- Hangs a spray stalk under a drone's motor and lets it fold up for transport.
- Datum: centre of the mounting face, which is flat and faces down. x lies along the arm, away from the body.
- Mounting: four M4 threads at 50 x 14 mm.
- Stalk pivot: parallel to y, 45.5 mm below the datum, on an 8 mm shoulder screw. Its shoulder is 40 mm long, and a 2 mm steel washer goes under its head and another under its nut.
- Stalk: round, 31 mm at its top and widening to 32 mm by 20 mm below the pivot, with flats 26 mm apart at the pivot, its top 21 mm above the pivot. A rubber washer, 20 x 2.5 mm, goes on each flat.
- Travel: from hanging to 90°, toward the body, with a firm stop at each end.
- The stalk weighs about 0.45 kg, centred some 0.2 m from the pivot. Friction alone must hold it up.
- Constant vibration and spray. 4,000 a year.

Holding the folded stalk takes 0.45 × 9.81 × 0.2 = 0.9 N m of friction. The cheeks are 30 mm apart at the pivot, against 31 mm for stalk and washers, so the rubber is pressed before the screw adds to it. The screw then sets the friction, which is to be tested. Over the cheeks and the steel washers it spans 39 + 2 × 2 = 43 mm, 3 mm more than its shoulder, so the nut can draw the cheeks in.

The part is a PA6-GF30 moulding. Its cheeks are about 4.5 mm thick at the pivot, stiff enough to press and still able to give a little. The gap widens 0.5° downward, so a plain core leaves it. The pivot's holes are drilled through both cheeks at once.

A web between the cheeks, on the body's side, stops the stalk both hanging and folded; one feature does both. A rib backs it from outside.

The 64 x 41 mm flange is only 3.5 mm thick, to mould evenly. A skirt 17 mm deep round its edge keeps it from bending between the four screws.

The model, in CadQuery:

```python
"""Stalk clevis. The origin lies on the arm's axis, 37.5 mm above the brief's datum; the axes point the same way."""

from math import radians, tan
import cadquery as cq

DRAFT = 1.0
CLEAR = {3: 3.4, 4: 4.5, 5: 5.5, 6: 6.6, 8: 8.4}
POD_SCREW_PITCH = (50, 14)
STALK_PIVOT = -83
CLEVIS_GAP = 15
CLEVIS_HALF = 19.5
CLEVIS_FLANGE = 3.5


def around(points):
    """A closed outline from its half."""
    return [*points, *[(x, -y) for x, y in reversed(points)]]


def lean(length, angle=DRAFT):
    return length * tan(radians(angle))


def at_z(z):
    return cq.Workplane("XY", origin=(0, 0, z))


def panel(size, r):
    return cq.Sketch().rect(*size).vertices().fillet(r)


POD_FLOOR = -37.5

drop = POD_FLOOR - STALK_PIVOT
half, gap = CLEVIS_HALF + lean(drop, 0.5), CLEVIS_GAP + lean(30, 0.5)

# cheeks
profile = (
    cq.Workplane("XZ")
    .polyline([(-24.5, POD_FLOOR), (24.5, POD_FLOOR), (23.5, STALK_PIVOT - 25), (-23.5, STALK_PIVOT - 25)])
    .close()
    .extrude(30, both=True)
    .edges("|Y")
    .edges("<Z")
    .fillet(20)
)
slot = at_z(STALK_PIVOT - 30).rect(70, 2 * gap).extrude(drop + 30, taper=0.5)
cheeks = at_z(POD_FLOOR).rect(60, 2 * half).extrude(-(drop + 30), taper=0.5).intersect(profile).cut(slot)

# stops the stalk at both ends
stop_height = drop - 16
stop_top = cq.Wire.makePolygon(
    [cq.Vector(x, y, POD_FLOOR) for x, y in around([(-15.35, 17), (-18.7, 17), (-18.9, 14), (-20.5, 10)])],
    close=True,
)
stop_bottom = stop_top.offset2D(-lean(stop_height, 0.5), "intersection")[0].moved(cq.Location((0, 0, -stop_height)))
stop = cq.Workplane(obj=cq.Solid.makeLoft([stop_top, stop_bottom], True))

# rib behind the stop
rib = (
    at_z(POD_FLOOR)
    .moveTo(-25, 0)
    .rect(12, 4.6)
    .workplane(offset=-16)
    .moveTo(-24.9, 0)
    .rect(11.8, 4.2)
    .workplane(offset=STALK_PIVOT + 16.5 - (POD_FLOOR - 16))
    .moveTo(-23, 0)
    .rect(8, 3.8)
    .loft(ruled=True)
)

# flange and skirt
pocket = at_z(POD_FLOOR - 17).placeSketch(panel((59.6, 36.2), 3)).extrude(17 - CLEVIS_FLANGE, taper=DRAFT)
cap = at_z(POD_FLOOR).placeSketch(panel((64, 40.6), 5)).extrude(-17, taper=DRAFT).cut(pocket)

screw_holes = (
    at_z(POD_FLOOR - CLEVIS_FLANGE)
    .rarray(*POD_SCREW_PITCH, 2, 2)
    .circle((CLEAR[4] + 0.1) / 2)
    .extrude(CLEVIS_FLANGE, taper=DRAFT)
)
pivot_hole = cq.Workplane("XZ", origin=(0, 0, STALK_PIVOT)).circle(8.2 / 2).extrude(CLEVIS_HALF + 1, both=True)

result = cheeks.union(stop).union(rib).union(cap).cut(screw_holes).cut(pivot_hole)
```
